Cover the outer side of a telescopic thigh strut and house its cable. Datum: knee axis x = 0, hip towards -x; z outward from the strut's inner face.
- Meets an inner half at z 7: x -365 to -164, 64 wide, end corners of 15 and 20 mm radius.
- Held by four M3 screws from within, through a metal rail whose top is at z 14: x -212, y ±23, and x -343, y ±8.
- A clamping knob turns at x -198: disc 37 mm, underside z 23; hub 14 mm.
- Hinges 44 mm wide enter both ends, the hip's at z 4 to 16 and the knee's at z 0 to 12; the knee's, 49 mm wide over its pin, slides in as far as x -183.
- A 4.5 mm cable enters at x -360, y -25.5, z 17 through a ribbed 6.4 mm guard with a 7.8 mm flange, and leaves on the centre line at z 18.5, where a like guard on the knee module comes in as far as x -177. Inside it needs room to pay out 80 mm.
- It takes knocks, rain and sweat, but no walking load.
- 150 a year.

This is a visible shell with no walking load, so ABS moulded in its colour suits it. With only 150 a year I want a plain two-plate tool, and that shapes the openings: hinge mouths and cable slot all run out to the seam at z 7 and need no slide. Only the guard's round hole is drilled afterwards. The cable is laid in through its slot, and the guard is drawn into the hole up to its flange. The room for that flange has a top rounded to the flange's own 3.9 mm radius, which leaves 0.9 mm of wall beside it; the outer corner of a square top would leave only 0.1 mm at the sleeve's rounded edge.

Walls are 1.6 mm with 1 deg of draft, and the top is at z 24. Four posts reach down to the rail at z 14 and take M3 threaded inserts, so the screws pull the shell onto metal.

A raised panel, up to z 26, surrounds the knob. The knob's recess has its floor, 1.4 mm thick, at z 22.6, which leaves 0.4 mm under the disc, and a 15 mm hole for the hub. The panel is hollow beyond the knob to keep its wall even. The hollow goes up to z 24.4 and runs on into the two corners beside the knob, on the hip's side, with 1.8 mm left round the recess; solid, these corners would be 3.6 mm thick and some 10 mm across, and would show as sinks. It passes round the two screw posts at x -212, which reach into these corners, and leaves them whole up to the roof. Over each of these posts a spot of some 4 by 7 mm stays up to 3.6 mm thick, and may still show a faint sink. Between rail and roof the cable lies in a wave across the width.

The model, in CadQuery:

```python
"""Right outer sleeve."""

import math
import cadquery as cq

HIP_HINGE_Z = 10
HINGE_HALF = 22
LUG = 6
INSERT_D = 4
INSERT_L = 4
SEAM = 0.3
DRAFT_ANGLE = 1
DRAFT, LEAST_DRAFT, SHUT_OFF = [math.tan(math.radians(a)) for a in (DRAFT_ANGLE, 0.6, 3)]  # walls; ribs, bores and slides; notches, where steel shuts on steel


def pairs(*points):
    return [(x, side * y) for x, y in points for side in (1, -1)]


SLEEVE_X, SLEEVE_HALF, SLEEVE_CORNER = (-365, -164), 32, (15, 20)
SLEEVE_SEAM, SLEEVE_TOP, SLEEVE_EDGE, SLEEVE_WALL = 7, 24, 6, 1.6
PANEL_X, PANEL_HALF, PANEL_TOP = (-328, -176), 22, 26
KNOB_X = -198
KNOB_D = 37
KNOB_Z = (23, 28)
KNOB_HUB_D = 14
RAIL_TOP = 14
SLEEVE_MOUTH = (-184, 25, 13.5)  # takes the thigh's hinge with its pin: back, half width, top
SLEEVE_SCREWS = pairs((-212, 23), (-343, 8))
CABLE_D, GUARD_D, GUARD_Z, GUARD_FLANGE, GUARD_SQUEEZE = 4.5, 6.4, (-4, 14), (7.8, 1.5), 0.4
HIP_GUARD_X = -360
HIP_CABLE, CABLE_Z = (-25.5, 17), 18.5


def posts(points, d, z0, z1):
    return cq.Workplane("XY", origin=(0, 0, z0)).pushPoints(points).circle(d / 2).extrude(z1 - z0)


def guard_slot():
    """The cable is laid in through a slot from the seam. The room for its guard's flange is open to the seam too."""
    half, flange = CABLE_D / 2, GUARD_FLANGE[0] / 2 + 0.1
    y, z = HIP_CABLE
    slot = tapered(
        (HIP_GUARD_X - GUARD_Z[1], HIP_GUARD_X + 1 - GUARD_Z[0]),
        (y - half, y + half),
        (z + half - GUARD_SQUEEZE, 0),
        -LEAST_DRAFT,
    )
    # its top is as round as the flange, to spare the sleeve's rounded edge
    room = tapered(
        (HIP_GUARD_X - GUARD_Z[0], HIP_GUARD_X + 4 - GUARD_Z[0]),
        (y - flange, y + flange),
        (z + flange, 0),
        -LEAST_DRAFT,
    )
    room = room.edges("|X and >Z").fillet(GUARD_FLANGE[0] / 2)
    return slot.union(room)


def guard_hole():
    """The guard is drawn into it up to its flange."""
    return (
        cq.Workplane("YZ", origin=(HIP_GUARD_X - GUARD_Z[0] + 1, *HIP_CABLE))
        .circle((GUARD_D - GUARD_SQUEEZE) / 2)
        .extrude(GUARD_Z[0] - 1 - GUARD_Z[1])
    )


def plan(z, x0, x1, half, r0, r1, inset=0):
    """A bar along x with corner radius r0 at x0 and r1 at x1, drawn at height z."""
    x0, x1, half, r0, r1 = x0 + inset, x1 - inset, half - inset, r0 - inset, r1 - inset
    s = cq.Workplane("XY", origin=(0, 0, z)).moveTo(x0 + r0, half)
    for x, r, way in ((x1, r1, 1), (x0, r0, -1)):
        centre, bow = x - way * r, r * math.sqrt(0.5)
        s = s.lineTo(centre, way * half)
        if r < half:
            s = (
                s.threePointArc((centre + way * bow, way * (half - r + bow)), (x, way * (half - r)))
                .lineTo(x, way * (r - half))
                .threePointArc((centre + way * bow, way * (r - half - bow)), (centre, -way * half))
            )
        else:
            s = s.threePointArc((x, 0), (centre, -way * half))
    return s.close()


def lofted(low, high):
    return cq.Workplane(obj=cq.Solid.makeLoft([low.val(), high.val()], True))


def pins(points, d, z0, z1):
    """Drafted rounds, d across at z0 and wider toward z1 (narrower if d is negative)."""
    cone = cq.Solid.makeCone(abs(d) / 2, abs(d / 2 + LEAST_DRAFT * (z1 - z0)), z1 - z0)
    return (
        cq.Workplane("XY", origin=(0, 0, z0))
        .pushPoints(points)
        .eachpoint(lambda loc: cone.moved(loc), True)
    )


def tapered(x, y, z, slope=DRAFT):
    """A drafted block, true to size at z[0] and narrower toward z[1] (wider if slope is negative)."""
    wide, long, high = [abs(b - a) for a, b in (x, y, z)]
    less = slope * high
    return (
        cq.Workplane("XY")
        .wedge(wide, high, long, less, less, wide - less, long - less)
        .rotate((0, 0, 0), (1, 0, 0), math.copysign(90, z[1] - z[0]))
        .translate((sum(x) / 2, sum(y) / 2, sum(z) / 2))
    )


def sleeve_form(inset=0):
    """The sleeve above its seam, narrower toward the top."""
    top = SLEEVE_TOP - inset
    outline = (*SLEEVE_X, SLEEVE_HALF, *SLEEVE_CORNER)
    return (
        lofted(
            plan(SLEEVE_SEAM, *outline, inset),
            plan(top, *outline, inset + DRAFT * (top - SLEEVE_SEAM)),
        )
        .faces(">Z")
        .edges()
        .fillet(SLEEVE_EDGE - inset)
    )


def sleeve_mouths():
    """The openings for the hinges at both ends, widest at the seam."""
    half, (back, mouth, top), beyond = HINGE_HALF + 2 * SEAM, SLEEVE_MOUTH, 4
    hip = tapered(
        (SLEEVE_X[0] - beyond, SLEEVE_X[0] + 6.5),
        (-half, half),
        (SLEEVE_SEAM, HIP_HINGE_Z + LUG + SEAM),
        0.8 * SHUT_OFF,
    )
    knee = tapered((back - SEAM, SLEEVE_X[1]), (-mouth - SEAM, mouth + SEAM), (SLEEVE_SEAM, top), SHUT_OFF)
    lips = tapered((SLEEVE_X[1] - 6.5, SLEEVE_X[1] + beyond), (-SLEEVE_HALF, SLEEVE_HALF), (SLEEVE_SEAM, top), SHUT_OFF)  # blunts the mouth's lips
    return knee.union(lips).union(hip)


def sleeve_cable_ways():
    """A notch in front of the guard at the hip, and one at the other end, where the cable pays out and the module's guard goes in."""
    half = GUARD_D / 2 + SEAM
    knee = tapered((SLEEVE_X[1] - 7, SLEEVE_X[1] + 2), (-half, half), (CABLE_Z + half, SLEEVE_SEAM), -SHUT_OFF)
    knee = knee.edges("|X and >Z").fillet(half)
    hip = tapered(
        (SLEEVE_X[0] - 2, HIP_GUARD_X + 1),
        (-SLEEVE_HALF, -HINGE_HALF + SEAM),
        (HIP_CABLE[1] + half, SLEEVE_SEAM),
        -SHUT_OFF,
    )
    return knee.union(hip)


def outer_sleeve_moulding():
    p = sleeve_form().cut(sleeve_form(SLEEVE_WALL)).cut(sleeve_mouths())
    panel = (*PANEL_X, PANEL_HALF, PANEL_HALF, PANEL_HALF)
    p = p.union(lofted(plan(SLEEVE_TOP, *panel, -1.5), plan(PANEL_TOP, *panel, 1.5)))
    # it runs on into the corners beside the knob, and passes just clear of the screw posts there
    hollow = (
        plan(RAIL_TOP, PANEL_X[0], KNOB_X - 6, PANEL_HALF, PANEL_HALF, 4, SLEEVE_WALL)
        .extrude(PANEL_TOP - SLEEVE_WALL - RAIL_TOP)
        .cut(pins(SLEEVE_SCREWS[:2], 8.4, RAIL_TOP, PANEL_TOP))
    )
    p = p.cut(hollow)
    p = p.union(pins([(KNOB_X, 0)], KNOB_D + 5, KNOB_Z[0] - 1.8, PANEL_TOP - 1))  # floor and wall of the knob's recess
    p = p.cut(pins([(KNOB_X, 0)], KNOB_D + 1.5, KNOB_Z[0] - 0.4, PANEL_TOP))
    p = p.cut(posts([(KNOB_X, 0)], KNOB_HUB_D + 1, RAIL_TOP, PANEL_TOP))
    p = p.union(pins(SLEEVE_SCREWS, 8, RAIL_TOP, SLEEVE_TOP - 1.5))
    p = p.cut(posts(SLEEVE_SCREWS, INSERT_D, RAIL_TOP, RAIL_TOP + INSERT_L))
    p = p.cut(pins(SLEEVE_SCREWS, -INSERT_D, RAIL_TOP + INSERT_L, SLEEVE_TOP - SLEEVE_WALL))
    # the wall that the cable guard's flange bears on
    wall = tapered(
        (HIP_GUARD_X + 1, HIP_GUARD_X - GUARD_Z[0]),
        (-SLEEVE_HALF, HIP_CABLE[0] + 5),
        (SLEEVE_SEAM, SLEEVE_TOP),
        -LEAST_DRAFT,
    ).intersect(sleeve_form(SLEEVE_WALL / 2))
    return p.union(wall).cut(sleeve_cable_ways()).cut(guard_slot())


def make_right_outer_sleeve():
    return outer_sleeve_moulding().cut(guard_hole())


result = make_right_outer_sleeve()
```
